Under the bonnet of a diesel machine, a small relay board sits on a flat steel base and needs a lid against dust, tools and stray wires. With x and y from the board's centre and z from the back of the 2 mm base, the board is 110 x 70 mm at z 10. Two M16 cable gland nuts, 24 mm across flats, stand at x ±25, y -52, and must be covered too. Two posts with M4 threads, 7 mm in diameter, reach z 40 at x ±68, y 20, and hold the lid. The base's own M6 screws, at x ±92, y 40, must stay reachable with the lid on. It shakes with the engine but is not hosed down. The series is 300 a year.

The inside is set by the gland nuts, which reach y -66, and the posts, which reach x ±71.5. The outside may not cover the M6 heads, which begin near x ±86. A box of 160 x 122 mm, from x -80 to 80 and y -72 to 50, clears both.

Its top rests on the posts at z 40, and the four walls come down to the base at z 2. Two 4.5 mm holes take the M4 screws.

It carries no load, so 1 mm DC01 is enough, zinc-plated. One blank with four folded walls needs no drawing die, which 300 a year would not pay for. The walls stop 3 mm short of each corner so that the folds do not meet. That leaves each corner open by almost 3 mm, which is too wide to weld well in 1 mm sheet. Such a slot keeps out fingers and thick tools, but not fine dust, a thin screwdriver or a stray 1 mm² wire, which is little over 2 mm thick with its insulation. So after plating each corner is filled with silicone-free polyurethane sealant, from the notch in the top down to the walls' lower edge. It is laid from inside against tape on the outside, and laps about 3 mm onto both walls, so that a tool that slips does not push it in. It ends flush with the lower edge, to let the lid down onto its posts, and must cure before the lid is fitted, or it would stick to the base. Silicone will not do here, as its vapour leaves insulating silica on the relays' contacts. Fine dust then has only the seam on the base left, where the walls stand without a gasket.

The part in CadQuery (millimetres):

```python
"""Relay cover."""

import cadquery as cq

SHEET = 2
COVER_POSTS = [(-68, 20), (68, 20)]


def folded(axis, start, end, near, far, top, thickness=1, radius=1):
    """A sheet bent into a channel along x or y, open below, with its outer faces at near, far and top."""
    plane, offset = {"x": ("YZ", start), "y": ("XZ", -end)}[axis]
    along = "|" + axis.upper()
    return (
        cq.Workplane(plane)
        .workplane(offset=offset)
        .polyline([
            (near, SHEET),
            (near, top),
            (far, top),
            (far, SHEET),
            (far - thickness, SHEET),
            (far - thickness, top - thickness),
            (near + thickness, top - thickness),
            (near + thickness, SHEET),
        ])
        .close()
        .extrude(end - start)
        .edges(along).edges(">>Z[-2]").fillet(radius)
        .edges(along).edges(">>Z").fillet(radius + thickness)
    )


COVER_Z = 40

(left, right), (low, high), top = (-80, 80), (-72, 50), COVER_Z + 1

# The walls stop short of the corners, which are filled with polyurethane sealant after plating
result = (
    folded("y", low + 3, high - 3, left, right, top)
    .union(folded("x", left + 3, right - 3, low, high, top))
    .copyWorkplane(cq.Workplane("XY", origin=(0, 0, top)))
    .pushPoints(COVER_POSTS)
    .hole(4.5)
)
```
